In a small drone, four M2 screws hang a 28 g video transmitter under a deck, with a circuit board floating between them on rubber grommets. I need the piece that stands on the transmitter's lid at each screw and carries the grommet, 40,000 a year.

From the lid up:
- The board's mid-plane is at 7.0. A mating sleeve comes down from the deck and ends exactly there.
- The grommet grips a core of 2.8. Its lower half needs 4.0 of length below the mid-plane, and its end face is 3.9 across.

The screw's full clamp must bypass the grommet, so that tightening it never squeezes the rubber further. Weight counts.

The height is settled by the stack: 4.0 of sleeve for the lower half of the grommet, and a foot of 3.0 to make up the 7.0 to the lid. The sleeve's end then meets its mate at the board's mid-plane, and the screw clamps metal from deck to lid.

The sleeve is 2.8 outside with a 2.1 bore for the M2 screw, so its wall is only 0.35. That ring of π/4 × (2.8² − 2.1²) = 2.7 mm² carries the whole clamp force. I therefore choose aluminium 7075-T6, which is strong for its weight.

The foot is 4.6 across. It covers the grommet's 3.9 end face, so the rubber is always squeezed by the same amount, and it spreads the clamp on the lid.

Both diameters and the bore share one axis, so the piece is turned from bar.

The part in FreeCAD (millimetres):

```python
"""Spacer. z = 0 is the sleeve's end, at the board's mid-plane; the foot stands on the lid at z = -7."""

import FreeCAD as App
import Part
from FreeCAD import Vector

SLEEVE_D = 2.8
BOARD_T = 1.2
BOARD_BARREL = 3.4
BOARD_UNDER = 23.2  # the board's underside; like VIDEO_UNDER, a height above the ground the drone stands on
SPACER_D, SLEEVE_BORE, SLEEVE_L = 4.6, 2.1, BOARD_BARREL + BOARD_T / 2
VIDEO_H = 15.3
VIDEO_UNDER = 1.5
VIDEO_TOP = VIDEO_UNDER + VIDEO_H
BOARD_MIDDLE = BOARD_UNDER + BOARD_T / 2
SPACER_FOOT = BOARD_MIDDLE - SLEEVE_L - VIDEO_TOP
flange = SPACER_FOOT

sleeve = Part.makeCylinder(SLEEVE_D / 2, SLEEVE_L, Vector(0, 0, -SLEEVE_L))
foot = Part.makeCylinder(SPACER_D / 2, flange, Vector(0, 0, -SLEEVE_L - flange))
bore = Part.makeCylinder(SLEEVE_BORE / 2, SLEEVE_L + flange + 2, Vector(0, 0, -SLEEVE_L - flange - 1))

result = sleeve.fuse(foot).cut(bore).removeSplitter()
Part.show(result)
```
